Needed: 40 axles a year, each joining a gearmotor to one wheel of a skid-steered rover.

All positions are along the axis, outward from the chassis face:
- Gearbox shaft, 14 mm in diameter, ending at 28 mm. Its 5 x 5 x 28 key lies from -2 to 26 mm. It gives 14 N m, and 25 N m at peak. No side thrust may reach it.
- Bearings: 25 mm bore at 9 to 18 mm, and 20 mm bore at 45 to 57 mm. Their inner rings need a fixed distance. Room between them is 37 mm in diameter.
- A loose seal ring of 20 mm bore at 57 to 69 mm.
- Wheel hub of 20 mm bore at 69 to 102 mm, with a 6 mm keyway. An M8 screw and washer on the axle's end draw it inward.
- Worst wheel load: 294 N at 81.5 mm, with 265 N sideways on the tread at 165 mm radius.
- Damp, with frequent reversing.

The side force alone bends the axle with 265 x 0.165 = 44 N m, so I turn it from C45 steel and grind the bearing seats to k6. At the inner end of the hub's keyway the moment is 47 N m on about 640 mm3, or 73 MPa. Peak torque adds 18 MPa of shear, which makes 79 MPa together. The axle turns, so its bending reverses at every turn, and fatigue sets the limit, not yield. C45 stands about 280 MPa of such bending; the keyway's end halves that, and size and surface take another fifth, which leaves about 110 MPa. The axle holds, by a factor of 1.4.

A 28 mm collar from 18 to 42 mm and a 25 mm shoulder up to 45 mm set the distance between the inner rings. If the seats met these faces at 18 and 45 mm in plain corners, a grinding wheel would leave a radius there. The 25 mm bearing's ring clears only 0.3 mm, so it might not reach its face. Each seat therefore has a relief groove beside its face, 2 mm wide and 0.3 mm deep, which slopes up to the seat. The 0.4 mm radius in its corner rises only 0.1 mm above the seat, so both rings reach their faces. The groove at 45 mm about halves the fatigue strength, as the keyway's end does. But the moment there is 45 N m on about 720 mm3, or 63 MPa, and 70 MPa with peak torque, so the keyway's end still sets the limit.

The gearbox shaft enters a 14.04 mm socket, 35 mm deep, and ends 5 mm short of its bottom. It can slide there, so thrust stays in the bearings. Under the 25 mm seat, 2.9 mm of steel remains over the keyway's corners, and 2.6 mm under the groove; under a 20 mm seat it would be 0.4 mm. A 5.5 mm cross hole gives the slotting tool its run-out. At peak torque the key bears about 70 MPa.

The axle ends at 100 mm, 2 mm inside the hub, so the M8 screw clamps the hub and not the axle's end.

CAD program (FreeCAD, mm):

```python
"""Axle. Two k6 bearing seats beside a collar."""

import FreeCAD as App
import Part
from FreeCAD import Vector

GEAR_SHAFT_D = 14
FIT = 0.04
BEARING_BORE = 20
BEARING_SEAT = 20.01
BEARING_W = 12
BEARING_AT = (9, 45)
INBOARD_SEAT = 25.01
INBOARD_W = 9
AXLE_FROM, AXLE_TO, COLLAR_D, COLLAR_TO, SHOULDER_D, END_THREAD = -2, 100, 28, 42, 25, 20
SOCKET_L, KEYWAY_L, CHIP_HOLE_AT, CHIP_HOLE_D = 35, 32, 30, 5.5
GEAR_KEY = (5, 28)
GEAR_KEYWAY_R = 9.3
HUB_KEY = (6, 25)
HUB_KEY_AT = 84
HUB_KEY_SUNK = 3.5
SPACER_AT = BEARING_AT[1] + BEARING_W
CHAMFER = 0.5
RELIEF_W, RELIEF_H, RELIEF_R = 2, 0.3, 0.4  # grooves beside the ground seats' faces, so that the inner rings reach them


def turned(points):
    """Half section (radius, z) revolved about z."""
    section = Part.makePolygon([Vector(r, 0, z) for r, z in points + points[:1]])
    return Part.Face(section).revolve(Vector(0, 0, 0), Vector(0, 0, 1), 360)


def slot(x, z, width, length):
    """Face of a slot along z, in the plane at x."""
    r, h = width / 2, (length - width) / 2
    a, b = Vector(x, -r, z - h), Vector(x, r, z - h)
    c, d = Vector(x, r, z + h), Vector(x, -r, z + h)
    return Part.Face(Part.Wire([
        Part.Arc(a, Vector(x, 0, z - h - r), b).toShape(),
        Part.LineSegment(b, c).toShape(),
        Part.Arc(c, Vector(x, 0, z + h + r), d).toShape(),
        Part.LineSegment(d, a).toShape(),
    ]))


inboard, collar, shoulder, seat, slip = [d / 2 for d in (INBOARD_SEAT, COLLAR_D, SHOULDER_D, BEARING_SEAT, BEARING_BORE - FIT)]
first, second = BEARING_AT[0] + INBOARD_W, BEARING_AT[1]
axle = turned([(0, AXLE_FROM), (inboard - CHAMFER, AXLE_FROM), (inboard, AXLE_FROM + CHAMFER), (inboard, first - RELIEF_W), (inboard - RELIEF_H, first - RELIEF_W / 2), (inboard - RELIEF_H, first), (collar, first), (collar, COLLAR_TO), (shoulder, COLLAR_TO),
               (shoulder, second), (seat - RELIEF_H, second), (seat - RELIEF_H, second + RELIEF_W / 2), (seat, second + RELIEF_W), (seat, SPACER_AT - CHAMFER), (slip, SPACER_AT), (slip, AXLE_TO - CHAMFER), (slip - CHAMFER, AXLE_TO), (0, AXLE_TO)])
corners = [(inboard - RELIEF_H, first), (seat - RELIEF_H, second)]
axle = axle.makeFillet(RELIEF_R, [e for e in axle.Edges if isinstance(e.Curve, Part.Circle) for r, z in corners if abs(e.Curve.Radius - r) < 0.001 and abs(e.Curve.Center.z - z) < 0.001])

bottom = Vector(0, 0, AXLE_FROM)
socket_r, sink_r = (GEAR_SHAFT_D + FIT) / 2, GEAR_SHAFT_D / 2 + CHAMFER
axle = axle.cut(Part.makeCylinder(socket_r, SOCKET_L, bottom))
axle = axle.cut(Part.makeCone(sink_r, socket_r, sink_r - socket_r, bottom))
axle = axle.cut(Part.makeBox(GEAR_KEYWAY_R, GEAR_KEY[0], KEYWAY_L, Vector(0, -GEAR_KEY[0] / 2, AXLE_FROM)))
axle = axle.cut(Part.makeCylinder(CHIP_HOLE_D / 2, COLLAR_D, Vector(0, 0, CHIP_HOLE_AT), Vector(1, 0, 0)))  # run-out for the keyway
hub_keyway = slot(BEARING_BORE / 2 - HUB_KEY_SUNK, HUB_KEY_AT, HUB_KEY[0], HUB_KEY[1])
axle = axle.cut(hub_keyway.extrude(Vector(HUB_KEY[0], 0, 0)))
for d, depth in ((8, END_THREAD), (6.8, END_THREAD + 4)):
    axle = axle.cut(Part.makeCylinder(d / 2, depth, Vector(0, 0, AXLE_TO - depth)))

result = axle
Part.show(result)
```
